Four of these bars form the rear layer of a scissor linkage that spreads a book rack, so 240,000 are needed a year.

Each bar turns on three rivet shoulders of 5.2 mm diameter, in line at −60, 0 and +60 mm. At the middle, a nylon washer of 9 mm diameter and 1 mm thickness bears on each face, pressed with about 22 N. The crossing bar's flat face lies 1.2 mm in front, with a recess 0.5 mm deep round its middle hole that takes the front washer. Parallel bars of the same layer come as close as 20 mm, centre line to centre line.

A hand push on the rack loads an end with up to 20 N, in the bar's plane and square to its length. The rack is also picked up by one end, which bends the bars across their flat. It is used indoors and dry, with no lubrication.

In its plane the bar has little to do: 20 N at 60 mm is 1,200 N·mm at the middle hole. A strip of 1.21 mm DC01, 13.5 mm wide, sees about 35 MPa there. Bending across the flat matters more, so a rib 80 mm long and 5.2 mm wide is pressed 0.5 mm out of the front face. That leaves 0.7 mm to the crossing bar.

Round the middle hole the rib widens to an 11.5 mm boss. Its hollow back takes the 9 mm washer, which saves 0.5 mm of depth, and its flat crest carries the front one.

The bar is blanked, embossed, pierced, tumbled and powder coated. All three holes are 5.5 mm, which leaves 0.18 mm on the shoulders after 0.06 mm of coat all round. They are punched at one station, because unequal spacing would bind the linkage. The round ends leave 4 mm of steel outside the holes.

CAD program (FreeCAD, mm):

```python
"""Link."""

import math

import FreeCAD as App
import Part
from FreeCAD import Vector

LINK_L, LINK_W = 120, 13.5
LINK_T = 1.21
LINK_HOLE = 5.5  # turns on a rivet's shoulder, with room for the coat
REAR_HOLES = (LINK_HOLE, LINK_HOLE, LINK_HOLE)
HOLE_XS = (-LINK_L / 2, 0, LINK_L / 2)
RIB_L, RIB_W, BOSS_D = 80, 5.2, 11.5
RIB_H, RIB_SLOPE, RIB_R = 0.5, 40, 0.3


def rib_form(front):
    """All that lies behind the link's front face, or behind its back: a slab that carries the rib and its boss."""
    level = LINK_T if front else 0
    inset = 0 if front else 2 * LINK_T * math.tan(math.radians(RIB_SLOPE / 2))
    root_r, crest_r = (RIB_R, RIB_R + LINK_T) if front else (RIB_R + LINK_T, RIB_R)
    run = RIB_H / math.tan(math.radians(RIB_SLOPE))
    slab = Part.makeBox(
        LINK_L + 2 * LINK_W,
        2 * LINK_W,
        LINK_W,
        Vector(-LINK_L / 2 - LINK_W, -LINK_W, level - LINK_W),
    )

    # the rib: a straight length with half a cone at each end
    end_x = (RIB_L - RIB_W) / 2
    rib_r = (RIB_W - inset) / 2
    profile = Part.makePolygon([
        Vector(-end_x, -rib_r, level),
        Vector(-end_x, rib_r, level),
        Vector(-end_x, rib_r - run, level + RIB_H),
        Vector(-end_x, -rib_r + run, level + RIB_H),
        Vector(-end_x, -rib_r, level),
    ])
    rib = Part.Face(profile).extrude(Vector(2 * end_x, 0, 0))
    half_cone = Part.makeCone(
        rib_r, rib_r - run, RIB_H, Vector(0, 0, level), Vector(0, 0, 1), 180
    )
    ends = [
        half_cone.rotated(Vector(0, 0, 0), Vector(0, 0, 1), -side * 90).translated(
            Vector(side * end_x, 0, 0)
        )
        for side in (-1, 1)
    ]

    boss_r = (BOSS_D - inset) / 2
    boss = Part.makeCone(boss_r, boss_r - run, RIB_H, Vector(0, 0, level))

    form = slab.multiFuse([rib] + ends + [boss]).removeSplitter()
    root = App.BoundBox(
        -RIB_L / 2, -BOSS_D / 2, level - 0.1, RIB_L / 2, BOSS_D / 2, level + 0.1
    )
    form = form.makeFillet(root_r, [e for e in form.Edges if root.isInside(e.CenterOfMass)])
    crest = [e for e in form.Edges if e.CenterOfMass.z > level + RIB_H - 0.001]
    return form.makeFillet(crest_r, crest)


holes = REAR_HOLES

x, r = LINK_L / 2, LINK_W / 2
outline = Part.Wire([
    Part.LineSegment(Vector(-x, -r, 0), Vector(x, -r, 0)).toShape(),
    Part.Arc(Vector(x, -r, 0), Vector(x + r, 0, 0), Vector(x, r, 0)).toShape(),
    Part.LineSegment(Vector(x, r, 0), Vector(-x, r, 0)).toShape(),
    Part.Arc(Vector(-x, r, 0), Vector(-x - r, 0, 0), Vector(-x, -r, 0)).toShape(),
])
strip = (
    Part.Face(outline)
    .extrude(Vector(0, 0, LINK_W))
    .common(rib_form(front=True))
    .cut(rib_form(front=False))
)
for x, hole in zip(HOLE_XS, holes):
    strip = strip.cut(Part.makeCylinder(hole / 2, LINK_W, Vector(x, 0, 0)))

result = strip.removeSplitter()
Part.show(result)
```
